- Job: carry a forward-looking camera under a rover's belly.
- It hangs from a horizontal steel cross tube, 15.9 mm outside diameter. Datum: the tube's axis.
- The camera is 94 wide, 29 high and 24 deep, and weighs 90 g. Its lens axis belongs 5 mm below the datum, with the whole camera ahead of the tube.
- Two M3 threads in the camera's back, 16 mm apart, lie 21 mm below the lens axis.
- Jolts reach ten times the camera's weight.
- Nothing should hang noticeably lower than the camera's own foot, 32 mm below the datum, because rocks pass underneath.
- One a year, for dusty ground.

Ten times 90 g is only 9 N, so this can be the simplest piece on the frame: a flat strip of 3.0 mm S355, laser-cut and welded to the front of the tube. With no bend, it faces the camera square to the tube. It touches the tube along one line only and can still tilt about it, so it is clamped upright, checked with a square, before it is tacked.

The camera's threads lie 5 + 21 = 26 mm below the tube's axis, so the two 3.4 mm holes go there, 16 mm apart. The strip ends 6 mm below them, level with the camera's foot, and does not cost any ground clearance. Upward it runs 7 mm past the tube's axis, which leaves a groove above and below the line of contact for the weld.

It is 28 mm wide, 6 mm from each hole's centre to the edge. The 9 N on a 26 mm lever bends it with 0.23 N m, about 5 MPa. The corners have a 3 mm radius.

The model, in CadQuery:

```python
"""Camera tab. y is up, from the height of the tube's axis; z is forward, from the strip's back, which touches the tube 7.9 ahead of that axis."""

import cadquery as cq

T3 = 3.04
CLEAR = {3: 3.4, 4: 4.5, 5: 5.5, 6: 6.6, 8: 9.0}
LOW_Z = 345
FRONT_CAMERA_Z = 340
WEBCAM_HOLES = (8, 21)

low = FRONT_CAMERA_Z - WEBCAM_HOLES[1] - LOW_Z  # behind the camera
tab = (
    cq.Workplane("XY")
    .moveTo(-14, low - 6)
    .lineTo(14, low - 6)
    .lineTo(14, 7)
    .lineTo(-14, 7)
    .close()
    .extrude(T3)
    .edges("|Z")
    .fillet(3)
)
tab = tab.cut(
    cq.Workplane("XY")
    .pushPoints([(s * WEBCAM_HOLES[0], low) for s in (-1, 1)])
    .circle(CLEAR[3] / 2)
    .extrude(T3)
)

result = tab
```
